Wanted: the skeleton of an insect-like wing that flaps at up to 110 Hz and holds a polyester skin a few micrometres thick. The same frame, turned over, serves the other side.

The datum is the pitch axis at the wing's inner end. The tip may lie up to 17.7 mm outboard. A hinge with a fork 1.0 mm wide, reaching 0.65 mm behind the axis, is bonded at the root through a reinforcing ply. That ply also stiffens the leading edge out to 8.7 mm. The fork has a round-ended notch centred 0.5 mm outboard and 0.525 mm behind the axis, to be sighted against the frame.

At its peak the air presses square on the wing with 2.2 mN. For the hinge to pitch the wing properly, that force should act about 1 mm behind the axis and 9.5 mm out. Inertia about the root must be small. We make 40 a year, and customers may ask for other outlines.

Customers may change the outline, so the frame is one flat laser cut in 0.08 mm phenolic laminate. The sheet is taken as equally strong in all directions, which lets spar and slanting veins be a single piece without joints.

The leading spar lies 0.65 mm ahead of the pitch axis, and most of the skin lies behind that axis. That puts the air's force behind the axis, so the wing trails as it should. The tip is at 15.2 mm, short of the limit, to hold down inertia.

The spar is 0.22 mm wide and narrows to 0.12 mm at the tip, where the moment vanishes. Two veins, 0.12 mm wide, slant back to the trailing edge: one from the root to 4.65 mm behind the axis, one from the spar at 7.7 mm out. They keep the skin spread.

A cranked leg brings the root back under the hinge's fork. The 0.18 mm hole is concentric with the fork's notch. Inside corners have a radius of 0.09 mm, a little over half the laser's kerf.

The part in build123d (millimetres):

```python
"""Wing frame. Cranked root, leading spar and two slanting veins; the hole lines up with the fork of the hinge."""

from build123d import *

VEIN_T = 0.08
CORNER_R = 0.09  # inside corners, a little over half the kerf
HINGE_LAP = 0.3  # from the axis back to the edge of the film that flexes in the hinge (not the skin); the root pad starts there
FORK_W = 1.0
FORK_L = 0.65
NOTCH_W, NOTCH_L = 0.25, 0.25
LEADING_Y = 0.65
SPAR_W, SPAR_TIP_W, VEIN_W = 0.22, 0.12, 0.12
SPAR_KNEE = (1.7, LEADING_Y)
SPAR_CROOK = (1.9, LEADING_Y - SPAR_W)
SPAR_BOW_X = 8.7
SPAR_CROWN = (14.2, 0.3)
WING_TIP = (15.2, -0.1)
TIP_BACK = (WING_TIP[0], WING_TIP[1] - SPAR_TIP_W)
ROOT_PAD = (0.85, -HINGE_LAP)
ROOT_THROAT = (1.1, -0.55)
ROOT_TOE, ROOT_HEEL = (0, -0.8), (1.0, -1.4)
ROOT_OUTLINE = (SPAR_KNEE, ROOT_THROAT, (ROOT_PAD[0], ROOT_THROAT[1]), ROOT_PAD, (0, ROOT_PAD[1]), ROOT_TOE, ROOT_HEEL, SPAR_CROOK)
ROOT_HOLE = (FORK_W / 2, NOTCH_L - NOTCH_W / 2 - FORK_L)
INNER_VEIN = ((1.25, -0.65), (5.15, -4.65))
OUTER_VEIN = ((7.7, 0.52), (11.0, -3.15))


def spar_bow(inset, tip_inset):
    """The two arcs in which the leading edge, or a line just behind it, runs out to the wing's tip."""
    with BuildLine(mode=Mode.PRIVATE) as bow:
        first = TangentArc((SPAR_BOW_X, LEADING_Y - inset), (SPAR_CROWN[0], SPAR_CROWN[1] - tip_inset), tangent=(1, 0))
        TangentArc(first @ 1, (WING_TIP[0], WING_TIP[1] - tip_inset), tangent=first % 1)
    return bow.edges()


def inside_corners(face):
    """The corners of a face's outline that point into it."""
    edges = face.outer_wire().order_edges()
    turns = [(a @ 1, (a % 1).cross(b % 0).dot(face.normal_at())) for a, b in zip(edges, [*edges[1:], edges[0]])]
    return [face.vertices().sort_by_distance(corner)[0] for corner, turn in turns if turn < -0.1]


front, back = spar_bow(0, 0), spar_bow(SPAR_W, SPAR_TIP_W)
with BuildPart() as frame:
    with BuildSketch() as plan:
        with BuildLine():
            Polyline((SPAR_BOW_X, LEADING_Y), *ROOT_OUTLINE, (SPAR_BOW_X, LEADING_Y - SPAR_W))
            add([*front, *back])
            Line(WING_TIP, TIP_BACK)
        make_face()
        for root, end in (INNER_VEIN, OUTER_VEIN):  # in one with the spar, since this laminate has no grain
            SlotCenterPoint((Vector(root) + Vector(end)) / 2, end, VEIN_W)
        fillet(inside_corners(plan.face()), CORNER_R)
        with Locations(ROOT_HOLE):
            Circle(CORNER_R, mode=Mode.SUBTRACT)
    extrude(amount=VEIN_T)

result = frame.part
```
